Requirements for the pin that carries a caster's wheel in its fork, measured from the near leg's outer face:

- The legs are 2 mm thick, with outer faces at 0 and 31 mm and 6.2 mm holes in line. Their ends are rounded to a 6.5 mm radius about the holes.
- Between them lies a solid column of bushes, bearing inner rings and spacer, with a 6.2 mm bore through the bushes. The pin must draw the legs tight on it and keep them so for life.
- The wheel's bearings are centred at 7 and 24 mm, and load the pin with 312 N each.
- The pin itself does not turn.
- It goes in from one side, after the wheel.
- Both ends are in sight and near people's feet, so no sharp edges.
- The wheel is never serviced; assembly must be quick and cheap.
- Indoor use, 1,000,000 a year.

Since the wheel is never taken out, a rivet does the work of a screw and locknut in one piece. It is cold-headed from C10C wire, which is soft enough to set, and zinc plated.

The shank is 6 mm. Each bearing pushes 6 mm inboard of its leg's middle, so the pin bends with 312 x 6 = 1,870 N·mm, or 88 MPa. That is modest for this steel, even without help from the bushes.

The near end has a low domed head, 9.5 mm across and 1.8 mm high, inside the leg's 13 mm end. The far end is hollow, with a 4 mm bore, so only a 1 mm wall has to be rolled outward, with far less force than upsetting a solid end. It sets to 9 mm across and 1.2 mm high, with rounded edges. The bore reaches only 1 mm into the far leg, so the shank is solid wherever it bends most.

The model, in FreeCAD:

```python
"""Axle. A long semi-tubular rivet, as set; the head's underside is at z = 0."""

import FreeCAD as App
import Part
from FreeCAD import Vector

FORK_T, LEG_GAP = 2, 27
LEG_Y = LEG_GAP / 2 + FORK_T
AXLE_HEAD_D, AXLE_HEAD_H, AXLE_HEAD_RIM = 9.5, 1.8, 0.7
AXLE_D, AXLE_TIP_BORE, AXLE_TIP_DEPTH = 6, 4, 1
CLINCH_D, CLINCH_H, CLINCH_FILLET = 9, 1.2, 0.9  # the rolled tip

r, bore, grip = AXLE_D / 2, AXLE_TIP_BORE / 2, -2 * LEG_Y
tip = grip - CLINCH_H

# the head's dome is a sphere centred on the axis
dome_h = AXLE_HEAD_H - AXLE_HEAD_RIM
dome_r = ((AXLE_HEAD_D / 2) ** 2 + dome_h ** 2) / (2 * dome_h)
dome = Part.makeSphere(dome_r, Vector(0, 0, AXLE_HEAD_H - dome_r))
head = Part.makeCylinder(AXLE_HEAD_D / 2, 2 * AXLE_HEAD_H).common(dome)

shank = Part.makeCylinder(r, -grip, Vector(0, 0, grip))
clinch = Part.makeCylinder(CLINCH_D / 2, CLINCH_H, Vector(0, 0, tip))
axle = shank.multiFuse([head, clinch])
axle = axle.cut(Part.makeCylinder(bore, CLINCH_H + AXLE_TIP_DEPTH, Vector(0, 0, tip)))

# both edges of the tip's end face
tip_edges = [e for e in axle.Edges if e.BoundBox.ZMax < tip + 0.1]
axle = axle.makeFillet(CLINCH_FILLET, tip_edges)

result = axle
Part.show(result)
```
